A steerable propeller unit hangs in a ring between two of these arms at the tail of an underwater vehicle; 24 a year. From the ring's centre, x is outward and y forward. The ring's side is a flat at x 68, with a bush flange 1 mm thick on it. A pivot pin with an M10 × 1 body is screwed in from outside along the x axis, and its head stands 2.5 mm proud. The arm is fixed to a plate at y 298 by M6 screws at x 132, z ±6, and located by 5 mm dowels at x 118, z ±7, which enter 8 mm. Moving gear reaches x 90 between y 160 and 280. The skin's inner radius is 148 mm at the plate, 117 mm at y 110 and 86 mm at the pivot. At the pivot the unit pushes 120 N sideways and 290 N fore or aft, in sea water.

The arm has to follow the narrowing skin and still keep outside the moving gear, so it is cranked: 30 mm deep at the plate, then leaning inward to a straight end at the pivot. I mill it from 6061-T6 flat bar, 24 mm thick, and anodise it.

The pivot end lies between x 69.4 and 81.2. That leaves 0.4 mm beside the bush flange and gives the pin 11.8 mm of thread. With its head the pin ends at x 83.7, inside the skin.

The slender part is about 12.5 mm thick. Near y 112 the side load, and the fore-and-aft load 42 mm off the arm's middle, bend it with 13.4 + 12.2 = 25.6 N m, or 41 MPa; at the deeper root it is only 15 MPa. The bends have 20 mm fillets.

Two M6 threads, 17 mm deep, hold the foot. The two dowel holes are 10 mm deep, 2 mm more than the dowels need, and keep the pivot in line when the arm is refitted.

The part in CadQuery (millimetres):

```python
"""Frame arm. The origin is the ring's centre, but y runs aft here, so the foot meets the plate at y -298."""

import cadquery as cq

TAPER_Y = 3740
PITCH = {3: 0.5, 4: 0.7, 5: 0.8, 6: 1, 8: 1.25, 10: 1, 12: 1.25, 16: 1, 20: 1.5}
GIMBAL_Y = 4190
STRUT = (16, 140, 60)
PLATE_T = 12
PLATE_Y = TAPER_Y + STRUT[1] + PLATE_T
FORK_H, FORK_SCREWS, FORK_DOWELS, DOWEL = 24, [(132, z) for z in (6, -6)], [(118, z) for z in (7, -7)], (5, 16)
GIMBAL_FLAT = 68
FORK_X = (GIMBAL_FLAT + 1.4, 81.2)


def hole(body, plane, places, d, depth):
    return body.copyWorkplane(plane).pushPoints(places).hole(d, depth)


def tapped(body, plane, places, d, depth):
    """A thread at its major diameter, with the tap drill's run-out below it."""
    body = hole(body, plane, places, d, depth)
    return hole(body, plane, places, d - PITCH[d], depth + 2.5 * PITCH[d])


(inner, outer), root = FORK_X, PLATE_Y - GIMBAL_Y
side = cq.Workplane("YZ", origin=(outer, 0, 0))
foot = cq.Workplane("XZ", origin=(0, root, 0))

arm = (
    cq.Workplane("XY", origin=(0, 0, -FORK_H / 2))
    .polyline([(outer, 11), (inner, 11), (inner, -18), (100, -114), (112, root + 20), (112, root), (142, root), (142, root + 20), (112, -110), (outer, -14)])
    .close()
    .extrude(FORK_H)
    .edges("|Z")
    .filter(lambda e: root + 1 < e.Center().y < 0)
    .fillet(20)
)
arm = tapped(arm, side, [(0, 0)], 10, outer - inner)
arm = tapped(arm, foot, FORK_SCREWS, 6, 17)
arm = hole(arm, foot, FORK_DOWELS, DOWEL[0], DOWEL[1] / 2 + 2)

result = arm
```
